Each side of the robot's forearm needs a bearing housing at the elbow. The forearm's wall is 3 mm aluminium sheet, too thin to hold a bearing itself.

Datum: elbow axis and the wall's outer face, outward positive. The wall has a Ø52 hole and four M5 nuts at radius 47, at ±32° and 180 ± 32°. A 25 x 42 x 9 ball bearing sits from −12.5 to −3.5 and is fitted from inside. From outside, a fixed Ø30 sleeve comes in to −3.5 and clamps the bearing's inner ring. The fork's cheek stands at +14. Inside, a turning pulley leaves Ø54 free, to a depth of −14.5.

Radial load per side reaches 3 kN: half the rod's force, plus the sideways swing of the arm. Two per robot, 120 a year.

I turn the housing from 6061-T6 bar: a sleeve that hangs inside the wall, with a flange on the outside.

The Ø51.8 sleeve drops into the wall's hole with 0.1 of play all round. The screwed flange carries the load by friction; if it slips, the sleeve bears on the sheet at 3,000 / (52 × 3) = 19 MPa, which 3 mm of aluminium takes easily. Its wall round the bearing is 4.9 thick, and it still clears the turning pulley by 1.1 all round.

The bearing presses in from inside against a lip of Ø36. That lip keeps it from moving outward, and leaves 3 mm round the fixed sleeve.

The flange is Ø110 and 5 thick. It spreads over the sheet to the four screws and stiffens it against the sideways swing. With button heads on top it reaches about +8, well short of the fork.

The part in CadQuery (millimetres):

```python
"""Forearm hub."""

import math
import cadquery as cq

CLEAR = {3: 3.4, 4: 4.5, 5: 5.5, 6: 6.6, 8: 9, 10: 11}
BEARINGS = {"6000": (10, 26, 8), "6002": (15, 32, 9), "6205": (25, 52, 15), "6802": (15, 24, 5), "6805": (25, 37, 7), "6807": (35, 47, 7), "6905": (25, 42, 9),
            "3805": (25, 37, 10), "61812": (60, 78, 10)}
SEAT_GRIP = 0.012  # K7 seat of an outer ring that is pressed in
LEAD = 0.5  # lead-in chamfer
ELBOW_BEARING_Z = 54.5
FORE_HALF = 67
DISC_SCREW_R = 47
DISC_SCREW_ANGLE = 32
WRIST_DISC_D = 110
HUB_SPIGOT = 52
HUB_FLANGE_T = 5


def polar(radius, angle):
    return radius * math.cos(math.radians(angle)), radius * math.sin(math.radians(angle))


DISC_HOLES = [polar(DISC_SCREW_R, turn + side * DISC_SCREW_ANGLE) for turn in (0, 180) for side in (-1, 1)]


def make_forearm_hub():  # inside the fork
    _, outer, wide = BEARINGS["6905"]
    start = ELBOW_BEARING_Z - FORE_HALF
    return (
        cq.Workplane("XY")
        .circle(WRIST_DISC_D / 2)
        .extrude(HUB_FLANGE_T)
        .edges("%CIRCLE")
        .chamfer(LEAD)
        # spigot with the bearing seat
        .faces("<Z")
        .workplane()
        .circle((HUB_SPIGOT - 0.2) / 2)
        .extrude(-start)
        .faces("<Z")
        .workplane()
        .cboreHole(outer - 6, outer - SEAT_GRIP, wide)
        .faces("<Z")
        .edges()
        .chamfer(LEAD)
        # both ends of the bore
        .edges(cq.selectors.RadiusNthSelector(0))
        .chamfer(LEAD)
        # disc screws
        .faces(">Z")
        .workplane()
        .pushPoints(DISC_HOLES)
        .hole(CLEAR[5])
    )


result = make_forearm_hub()
```
